An angle chip reads a magnet on the end of a motor shaft. Your part holds the chip's board square, centred and at the right distance.

Datum: the faces of three 5 mm posts on the motor's rear shield, on a 20 mm radius at 90, 240 and 300 degrees, tapped M2. Ahead of them, toward the motor, is a round cast boss. It starts 1.6 from the datum at 30.8 mm diameter and widens to about 31.0 at 4.0.

Behind the datum, the magnet's face stands 0.3 out. The chip is 1.75 tall, on the side of the board that faces the magnet, and wants about 1.15 of air. The board is 1.6 thick. It has holes for the same three screws and two 1.5 mm holes on a 16.5 radius, at 90 and 240 degrees. The magnet's holder, 9.2 across, turns in the middle.

20,000 a year, running warm, with next to no load.

The height follows from the stack: 0.3 + 1.15 + 1.75 = 3.2 mm from post face to board. So three legs of 3.2 mm stand on the posts, each with a 2.4 mm hole for its M2 screw. The screws clamp board, leg and post in one line, so nothing bends.

For centring, a ring with a 31.2 mm bore and a 1.5 mm wall reaches 4 mm forward, over the last 2.4 mm of the boss. It has 0.1 to 0.2 mm of play per side there, and a chamfer leads it on. Its open middle leaves the magnet holder free.

Two tapered pegs, 1.4 mm at the root and 1.4 long, enter the board's 1.5 mm holes and end below its far side. They fix the board's place before the screws go in.

Ring, legs and pegs come out of one simple mould in PA6-GF30, which stays stiff when warm and keeps the board off the metal.

CAD program (build123d, mm):

```python
"""Encoder spacer. Origin in the face that bears on the shield's posts; its ring slips over the bearing boss."""

import math
from build123d import *

M2_CLEAR = 2.4
LEAD = 0.4  # lead-in chamfers
STOCK = 0.5  # per side, left on the boss, which stays as cast
DRAFT = 1  # mouldings
BOARD_T = 1.6
REAR_BOSS_D = 30
POST_AT = 20
POST_ANGLES = (90, 240, 300)
POST_D = 5
SPACER_H = 3.2
SPACER_RING_H, SPACER_WALL = 4, 1.5
BOARD_PEG_AT = 16.5
BOARD_PEG_D = 1.4
MAX_Z = (Align.CENTER, Align.CENTER, Align.MAX)


def turned(x, y, degrees):
    c, s = math.cos(math.radians(degrees)), math.sin(math.radians(degrees))
    return x * c - y * s, x * s + y * c


POSTS = [turned(POST_AT, 0, a) for a in POST_ANGLES]
BOARD_PEGS = [turned(BOARD_PEG_AT, 0, a) for a in POST_ANGLES[:2]]


def outline(corners, plane=Plane.XY):
    """A face through (x, y) corners; a third number rounds that corner."""
    if sum(a[0] * b[1] - a[1] * b[0] for a, b in zip(corners, corners[1:] + corners[:1])) < 0:
        corners = corners[::-1]
    with BuildSketch() as sketch:
        with BuildLine():
            Polyline(*[c[:2] for c in corners], close=True)
        make_face()
        for x, y, *radius in corners:
            if radius:
                fillet(sketch.vertices().sort_by_distance((x, y, 0))[0], radius[0])
    return plane * sketch.face()


def section(corners):
    """Half a section, as (radius, z), to be revolved about z."""
    return outline(corners, Plane.XZ)


bore = REAR_BOSS_D / 2 + STOCK + 0.1
with BuildPart() as spacer:
    revolve(section([(bore, 0), (bore + SPACER_WALL, 0), (bore + SPACER_WALL - 0.07, SPACER_RING_H), (bore + LEAD, SPACER_RING_H), (bore + 0.03, SPACER_RING_H - LEAD)]), Axis.Z)
    with BuildSketch() as leg:
        with Locations((POST_AT, 0)):
            Circle(POST_D / 2)
        with Locations((bore, 0)):
            Rectangle(POST_AT - bore, SPACER_WALL + 0.3, align=(Align.MIN, Align.CENTER))
    extrude([Rot(0, 0, a) * Rot(180, 0, 0) * leg.face() for a in POST_ANGLES], amount=SPACER_H, taper=DRAFT)
    with Locations(*POSTS):
        Hole(M2_CLEAR / 2)
    with Locations((0, 0, -SPACER_H)), Locations(*BOARD_PEGS):
        Cone(BOARD_PEG_D / 2 - 0.1, BOARD_PEG_D / 2, BOARD_T - 0.2, align=MAX_Z)

result = spacer.part
```
